- Purpose: a hand nut that clamps a rubber chuck to the neck of a pipette filler and comes off for cleaning.
- Datum: the neck's end face; the barrel runs upward from it.
- Neck: round thread 17 × 2, 0.7 mm deep, from 0 to 10 mm. A flange 19 mm across runs from 14.6 to 15.5 mm; above it the barrel is 18 mm.
- Chuck: a rubber ring, 15.3 mm across and 3 mm thick, lies on the end face and has to be squeezed by 0.5 mm, never by more than about 0.8 mm. Its nose, 13.3 mm across, passes out through this part and must stay free.
- Turned by wet or gloved fingers.
- Ethanol, steam at 121 °C.
- 100,000 a year.

The ring must not be crushed, so the flange serves as a stop. The collar is 20 mm long and reaches over the flange with a recess 19.3 mm wide and 1.2 mm deep. With the ring squeezed 0.5 mm, 0.3 mm remains before recess and flange meet, which caps the squeeze at 0.8 mm.

A flat shoulder, 2 mm thick, presses on the ring. Its 13.7 mm hole leaves 0.2 mm round the nose. About 9 mm of thread engages, or 4.5 turns, and the coarse round form is easy to rinse. Above the thread the skirt opens to 17.4 mm and slides over the neck.

Outside it is 22 mm across, with 30 flutes 0.65 mm deep for wet fingers. They run along the pull and end below a plain band at the open end.

Polypropylene stands the steam. The injection mould needs a core that unscrews, which pays at this volume and leaves a clean thread.

The part in CadQuery (millimetres):

```python
"""Collar. z runs up the barrel from the shoulder's outer face, which lies 4.5 mm below the neck's end when the ring is squeezed by 0.5 mm."""

from math import radians, tan
import cadquery as cq

draft_deg = 1
slope = tan(radians(draft_deg))
neck_d = 17
collar_d, collar_len, band_len, collar_face, collar_hole = 22, 20, 2.2, 19.8, 13.7
flutes, flute_r, flute_depth = 30, 0.8, 0.65
shoulder_t, skirt_bore, skirt_len, recess_d, recess_len = 2, 17.4, 6.5, 19.3, 1.2

r, ribbed = collar_d / 2, collar_len - band_len
points = [
    (collar_hole / 2, 0),
    (collar_face / 2, 0),
    (r - slope * ribbed, 1.2),
    (r, ribbed),
    (r, collar_len),
    (recess_d / 2, collar_len),
    (recess_d / 2, collar_len - recess_len),
    (skirt_bore / 2 + 0.05, collar_len - recess_len),
    (skirt_bore / 2, collar_len - skirt_len + 0.3),
    (neck_d / 2, collar_len - skirt_len),
    (neck_d / 2, shoulder_t),
    (collar_hole / 2, shoulder_t),
]
section = (
    cq.Sketch()
    .polygon(points + points[:1])
    .vertices(cq.selectors.NearestToPointSelector((neck_d / 2, shoulder_t, 0)))
    .fillet(0.5)
    .reset()
    .vertices(cq.selectors.NearestToPointSelector((r, collar_len, 0)))
    .fillet(0.3)
    .reset()
)
collar = cq.Workplane("XZ").placeSketch(section).revolve(360, (0, 0, 0), (0, 1, 0))

flute = cq.Solid.makeCone(
    flute_r + 0.1, flute_r, collar_len, cq.Vector(0, 0, -collar_len), cq.Vector(0, 0, 1)
).rotate(cq.Vector(0, 0, 0), cq.Vector(0, 1, 0), draft_deg)
cutters = (
    cq.Workplane("XY", origin=(0, 0, ribbed))
    .polarArray(r - flute_depth + flute_r, 0, 360, flutes)
    .eachpoint(lambda loc: flute.moved(loc))
)

result = collar.cut(cutters)
```
